Design the hub of a trailing wheel for a light table-top toy. It carries under 1 N. Datum is the wheel's inner side, measuring outward along the axle.

The axle is plain 2 mm steel wire and ends at 7.5 mm. The hub must stop on that end and turn with the axle. The builder presses it on against a table, with up to 135 N.

A rubbery tyre, 30 mm across and 11.5 mm wide, goes over it without glue. Unstretched, its inside measures 24.2 mm from 0 to 1, about 25.4 mm from 1 to 9, and 21.4 mm from 9 to 11.5. It should sit about 0.6 mm stretched and be unable to walk off either way. The outer side is what people see, and it should look like a spoked wheel. 40,000 a year.

PP, injection moulded, gives the spoked look and the press fit in one piece. The hub is a cup, open towards the toy, with walls of about 1.2 mm so that it cools evenly.

The barrel is 26 mm across from 1 to 9 mm and stretches the tyre by 0.6 mm. The tyre's bead closes behind its open edge. In front, a step down to 22 mm stops the tyre from moving inward.

The central boss has a blind bore of 1.9 mm, 5.5 mm deep, which ends at 7.5 mm and so bottoms on the axle. A countersink starts the wire.

The face is dished by 2.7 mm. Six forked spokes stand between shallow pockets that don't break through, so the face stays closed and the mould needs no side action.

CAD program (CadQuery, mm):

```python
"""Wheel hub."""

from math import cos, radians, sin, tan
import cadquery as cq

PIN_D = 2
GRIP = 0.1
TIGHT_HOLE = PIN_D - GRIP
LEAD_IN = 0.3
DRAFT = 1
AXLE_L = 90
WHEEL_W = 11.5
WHEEL_Y = 37.5
BARREL_D, BARREL_L, FACE_D, HUB_WALL = 26, 9, 22, 1.2
BEAD_W = 1
LIP_R, DISH, SPOKES = 10, 2.7, 6
SPOKE_H = (0.5, 1.5)  # at the root and at the lip
WIDE_ROOT, WIDE_WAIST, WIDE_MOUTH = 2.2, (6, 19), 13  # radius, radius and angle, half angle
FORK_ROOT, FORK_MOUTH = 5.2, 11
HUB_BOSS_D, HUB_BOSS_Z = 4.2, 2


def polar(radius, angle, centre=(0, 0)):
    return centre[0] + radius * cos(radians(angle)), centre[1] + radius * sin(radians(angle))


def hub_face(root_drop=0.0, lip_drop=0.0):
    """The dished face of the hub from the axis out to the lip, or a level under it."""
    root = WHEEL_W - DISH - root_drop
    return [(0, root), (HUB_BOSS_D / 2, root), (LIP_R, WHEEL_W - 0.5 - lip_drop)]


def spoke_pockets():
    """Six forked spokes: a wide pocket between each two, and a narrow one in each fork."""
    reach, fork = LIP_R - 0.2, 180 / SPOKES
    mouth, waist = polar(reach, WIDE_MOUTH), polar(*WIDE_WAIST)
    tines = polar(reach, fork + FORK_MOUTH), polar(reach, fork - FORK_MOUTH)
    wide = (
        cq.Workplane("XY")
        .moveTo(mouth[0], -mouth[1])
        .threePointArc((reach, 0), mouth)
        .lineTo(*waist)
        .lineTo(WIDE_ROOT, 0)
        .lineTo(waist[0], -waist[1])
        .close()
        .extrude(WHEEL_W)
    )
    wide = wide.edges("|Z").edges(">>X[1]").fillet(4)
    wide = wide.edges("|Z").edges("<X").fillet(0.7)
    narrow = (
        cq.Workplane("XY")
        .moveTo(*tines[1])
        .threePointArc(polar(reach, fork), tines[0])
        .lineTo(*polar(FORK_ROOT, fork))
        .close()
        .extrude(WHEEL_W)
    )
    narrow = narrow.edges("|Z").edges("<X").fillet(0.4)
    pair = wide.union(narrow)
    pockets = pair
    for i in range(1, SPOKES):
        pockets = pockets.union(pair.rotate((0, 0, 0), (0, 0, 1), i * 360 / SPOKES))
    dish = (
        cq.Workplane("XZ")
        .polyline([*hub_face(*SPOKE_H), (LIP_R, WHEEL_W), (0, WHEEL_W)])
        .close()
        .revolve(360, (0, 0, 0), (0, 1, 0))
    )
    return pockets.intersect(dish)


lean = tan(radians(DRAFT))
bore_r, step_z = BARREL_D / 2 - HUB_WALL, BARREL_L - HUB_WALL
shoulder = (bore_r - (step_z - BEAD_W) * lean, step_z)
_, web_root, web_edge = hub_face(*(height + HUB_WALL for height in SPOKE_H))
inside = [(0, HUB_BOSS_Z), (HUB_BOSS_D / 2 - 0.1, HUB_BOSS_Z), web_root, web_edge, (LIP_R + 0.3, step_z), shoulder, (bore_r, BEAD_W)]
outside = [(BARREL_D / 2, BEAD_W), (BARREL_D / 2 - (BARREL_L - BEAD_W) * lean, BARREL_L), (FACE_D / 2, BARREL_L), (FACE_D / 2, WHEEL_W), (LIP_R, WHEEL_W)]
section = (
    cq.Sketch()
    .polygon([*inside, *outside, *reversed(hub_face()), inside[0]])
    .vertices(
        cq.selectors.NearestToPointSelector((*web_root, 0))
        + cq.selectors.NearestToPointSelector((*web_edge, 0))
        + cq.selectors.NearestToPointSelector((*shoulder, 0))
    )
    .fillet(0.4)
    .reset()
)
hub = (
    cq.Workplane("XZ")
    .placeSketch(section)
    .revolve(360, (0, 0, 0), (0, 1, 0))
    .cut(spoke_pockets())
    .copyWorkplane(cq.Workplane("YX", origin=(0, 0, HUB_BOSS_Z)))
    .pushPoints([(0, 0)])
    .cskHole(TIGHT_HOLE, TIGHT_HOLE + 2 * LEAD_IN, 90, AXLE_L / 2 - WHEEL_Y - HUB_BOSS_Z)
)

result = hub
```
